The landing leg of a small unmanned aircraft is a springy metal bow. It rocks on a ridge above it and is kept there by a flat clamp bar below. This part fills the space between bow and clamp.

- Gap between the two flat faces, with the clamp tight: 4.25 mm.
- The bow is 56 mm wide here and the clamp bar 15 mm.
- Two round posts, 15 mm in diameter and 72 mm apart on centres, stand at the ends of the space.
- The part is glued to the clamp bar, which keeps it from creeping out sideways.
- It must keep the bow pressed on its ridge, without rattle, against about 12 N of the leg's own weight in a 3.5 g pull-up. It must also let the bow rock as it bends in a landing.
- Rain, sun, mud and frost. At the rear leg also splashes of petrol with two-stroke oil in it: the tank's vent opens in the belly about 80 mm ahead.
- 160 a year.

Steady pressure with freedom to rock calls for rubber. EPDM would last for years outdoors, but petrol and oil swell and soften it, so it is wrong for the rear leg. The pad is therefore of hydrogenated nitrile rubber (HNBR), in 5 mm sheet, which bears splashes of fuel as well as weather. Front and rear legs get the same pad, so that the two can't be mixed up. A 5 mm sheet in a 4.25 mm gap is squeezed by 0.75 mm, or 15 %. That keeps the bow seated and takes up small errors in the parts around it.

The posts leave 72 − 15 = 57 mm, so the pad is 54 mm long, with 1.5 mm free at each end. It is 11 mm wide on the 15 mm bar: squeezed rubber bulges sideways, and 2 mm on each side keeps it on the metal. The corners are rounded to 2 mm.

It is a plain outline, laser-cut from sheet, so it needs no die.

CAD program (FreeCAD, mm):

```python
"""Leg pad."""

import FreeCAD as App
import Part
from FreeCAD import Vector

LEG_PAD = (54, 11, 5)  # of HNBR sheet, which bears petrol and weather

long, wide, thick = LEG_PAD

pad = Part.makeBox(long, wide, thick, Vector(-long / 2, -wide / 2, -thick / 2))
corners = [
    e for e in pad.Edges
    if abs(e.CenterOfMass.z) < 1e-6 and abs(e.BoundBox.ZLength - thick) < 0.01
]
result = pad.makeFillet(2, corners)
Part.show(result)
```
